A five-pole 16 A, 400 V wall plug has loose contact pins, pushed from behind through the floor of its shroud. This part holds them there and keeps them apart. z runs forward; the floor's rear face is at z -3.

- Five pins on a 26.5 mm circle, 72° apart; heads 9 mm across from z -3 to -20
- An M3 screw with a 5.6 mm head enters each pin head radially from outside at z -15.5, and must stay reachable
- Cores enter the heads from behind, in ferrules with collars just under 5 mm
- A central post, 7.2 mm across, ends at z -20 and takes a 3.5 x 13 thread-forming screw
- Plugging in pushes the pins back with 100 N in all
- The housing around it is 47.7 mm across inside
- Must not feed a flame
- 20,000 a year

The pins push backward and the heads are live, so the part needs a stiff plate with an insulating sleeve round each head. Glass-filled, flame-retardant PA6 gives both in one injection moulding.

The plate is 40 mm across and 2.5 mm thick. It bears on the five heads and the post at z -20, held by one screw. Taken crudely as a plate bending round the screw's 6.6 mm head, 100 N at the pin circle gives about 46 MPa, which this material bears.

Sleeves with 9.2 mm bores and walls of about 1.5 mm surround the heads. They stop 0.2 mm short of the shroud's floor, so that the plate seats first. Each is open on its outer side by a slot about 6 mm wide at the screw, enough for the 5.6 mm head.

Holes of 5.6 mm behind the heads take the ferrules' collars, so no bare copper shows at the back. All openings lie along the mould's pull.

CAD program (CadQuery, mm):

```python
"""Pin carrier."""

from math import radians, tan
import cadquery as cq

DRAFT = 0.6
PIN_CIRCLE = 26.5
PLUG_POLES = {pole: 72 * k for k, pole in enumerate(("PE", "L1", "L2", "L3", "N"))}
FLANGE_T = 3
HEAD_D = 9
HEAD_Z = -20
CARRIER_T = 2.5
CARRIER_D = 40


def post(d, tip, root):
    """A drafted boss or core pin on z, d across at its tip."""
    root_r = d / 2 + abs(tip - root) * tan(radians(DRAFT))
    return (
        cq.Workplane("XZ")
        .polyline([(0, tip), (d / 2, tip), (root_r, root), (0, root)])
        .close()
        .revolve(360, (0, 0, 0), (0, 1, 0))
    )


def pad(length, width, root, tip, draft=1):
    """A drafted rib or pocket on z, length x width at its root."""
    inset = 2 * abs(tip - root) * tan(radians(draft))
    return (
        cq.Workplane("XY", origin=(0, 0, tip))
        .rect(length - inset, width - inset)
        .workplane(offset=root - tip)
        .rect(length, width)
        .loft(ruled=True)
    )


PINS = {
    pole: cq.Location((0, 0, 0), (0, 0, 1), angle) * cq.Location((PIN_CIRCLE / 2, 0, 0))
    for pole, angle in PLUG_POLES.items()
}


def at_pins(body):
    """The body repeated at every pin."""
    return cq.Workplane("XY").pushPoints(list(PINS.values())).eachpoint(lambda loc: body.val().moved(loc))


carrier = (
    post(CARRIER_D, HEAD_Z - CARRIER_T, HEAD_Z)
    .union(at_pins(post(HEAD_D + 3.2, -FLANGE_T - 0.2, HEAD_Z)))
    .cut(at_pins(post(HEAD_D + 0.2, HEAD_Z, 0)))
    .cut(at_pins(pad(7, 6.6, 0, HEAD_Z).translate((5, 0, 0))))  # way for the clamping screw
    .copyWorkplane(cq.Workplane("XY"))
    .pushPoints(list(PINS.values()))
    .hole(2 * 2.8)  # passes the ferrule's collar
    .pushPoints([(0, 0)])
    .hole(2 * 1.9)
)

result = carrier
```
